- Inside a band saw's cabinet, cables must be tied to the steel so that they stay clear of a tank that slides in and out. This part gives the ties their hold.
- Five in each saw, 6,000 a year: four on the cabinet's 2 mm walls, one under the 3 mm chip tray. The tray holds coolant and may not be pierced.
- Up to three cables cross it side by side. From the middle one, 7 mm thick, the outer two lie 40 mm to each side and are 8 mm thick.
- Each cable has its own tie, up to 5 mm wide, threaded from the front once the part is in place.
- Load: the cables' weight, and the pull as a tie is tightened.
- Part and cables must stay within 50 mm of the wall.
- Damp air, some coolant.

Ties need something to loop round, and the tray must stay whole. A small bridge, welded on by its feet, gives that without a hole in wall or tray. It is laser cut from 2 mm S235, which welds well to the cabinet, and gets four bends. It is coated together with the piece that it is welded to.

- **Height:** the middle's outer face lies 12 mm off the wall. That leaves 10 mm behind it, so a tie can be pushed through one slot and brought back through the next. On a flat strip its end would only meet the wall.
- **Slots:** there is a pair for each cable, 5 mm to either side of its middle, and the pairs lie 40 mm apart. Each slot is 6 x 3.5 mm, for a 5 mm tie.
- **Width:** 16 mm leaves 5 mm of steel beside each slot.
- **Length:** 170 mm takes all three pairs on the raised part and a 14 mm foot at each end.

The model, in CadQuery:

```python
"""Tie bar. A bridge along y, welded to the wall at z = 0. Each tie passes through a pair of slots."""

from math import pi, tan
import cadquery as cq

CABINET_T = 2
TIE_BAR = (170, 16, 12)
TIE_BAR_FOOT = 14
TIE_SEATS = {"feeder": 40, "control": 0, "cord": -40}  # each cable's place along y, from the bar's middle

(length, width, high), t = TIE_BAR, CABINET_T
foot = length / 2 - TIE_BAR_FOOT
top = foot - high + t
k = t / 2 * tan(pi / 8)
half = [
    (top - k, high - t),
    (foot - k, 0),
    (length / 2, 0),
    (length / 2, t),
    (foot + k, t),
    (top + k, high),
]

# The sheet is bent at an inside radius of t.
bar = (
    cq.Workplane("YZ")
    .polyline(half + [(-y, z) for y, z in half[::-1]])
    .close()
    .extrude(width / 2, both=True)
    .edges("|X exc (<Z or >Z or <Y or >Y)")
    .fillet(t)
    .edges("(|X and (<Z or >Z)) exc (<Y or >Y)")
    .fillet(2 * t)
)

slots = (
    cq.Workplane("XY", origin=(0, 0, high - t))
    .pushPoints([(0, seat + side * 5) for seat in TIE_SEATS.values() for side in (-1, 1)])
    .box(6, 3.5, t, centered=(True, True, False))
    .edges("|Z")
    .fillet(1)
)

result = bar.cut(slots)
```
